Inside a robot joint, a ball bearing of 37 mm outside diameter sits in an aluminium wall with its outer ring flush with the wall's face. The reducer pushes the shaft against this bearing with up to 260 N, out of the wall. Something must keep the outer ring in.

From the bearing's axis and the wall's face: a shaft shoulder of 27.8 mm diameter turns through the opening at up to 3000 rpm. The motor's magnets and their 55 mm collar begin 7 mm above the face. Fixed windings surround the space from 75 mm diameter outward. The wall can take M3 threads on a 46 mm circle, up to 9 mm deep. Magnets nearby will pull at loose or magnetic parts. 100 a year.

Only 7 mm of height is free under the spinning collar, so a flat ring with low-headed screws is the natural shape. It is laser cut from 1.52 mm stainless 304, which the magnets hardly attract, and tumbled to take off burrs that could reach the bearing. Ring and M3 button heads together stand 3.2 mm high.

The 34 mm bore laps the bearing's outer ring by 1.5 mm and clears the turning shoulder by 3.1 mm. The outside is 54 mm, well inside the windings.

Three screws share the 260 N, 87 N each. Between two of them, 40 mm apart, the 10 mm wide ring acts as a small beam: 87 x 40 / 8 = 435 N mm on 3.85 mm³, about 113 MPa. That is roughly half of the steel's yield, so more screws aren't needed.

The part in CadQuery (millimetres):

```python
"""Shoulder retainer."""

import cadquery as cq

RETAINER_T = 1.52

bearing = (6805, 25, 37, 7)  # number, bore, outside, width
retainer_r = bearing[2] / 2 + 4.5  # of its screws

CLEAR = {3: 3.4}


def make_retainer():
    """It shuts the front bearing's outer ring in its seat, against the wave generator's thrust of up to 260 N toward the cap."""
    return (
        cq.Workplane("XY")
        .circle(retainer_r + 4)
        .circle((bearing[2] - 3) / 2)
        .extrude(RETAINER_T)
        .faces(">Z")
        .workplane(origin=(0, 0, RETAINER_T))
        .polarArray(retainer_r, 0, 360, 3)
        .hole(CLEAR[3])
    )


result = make_retainer()
```
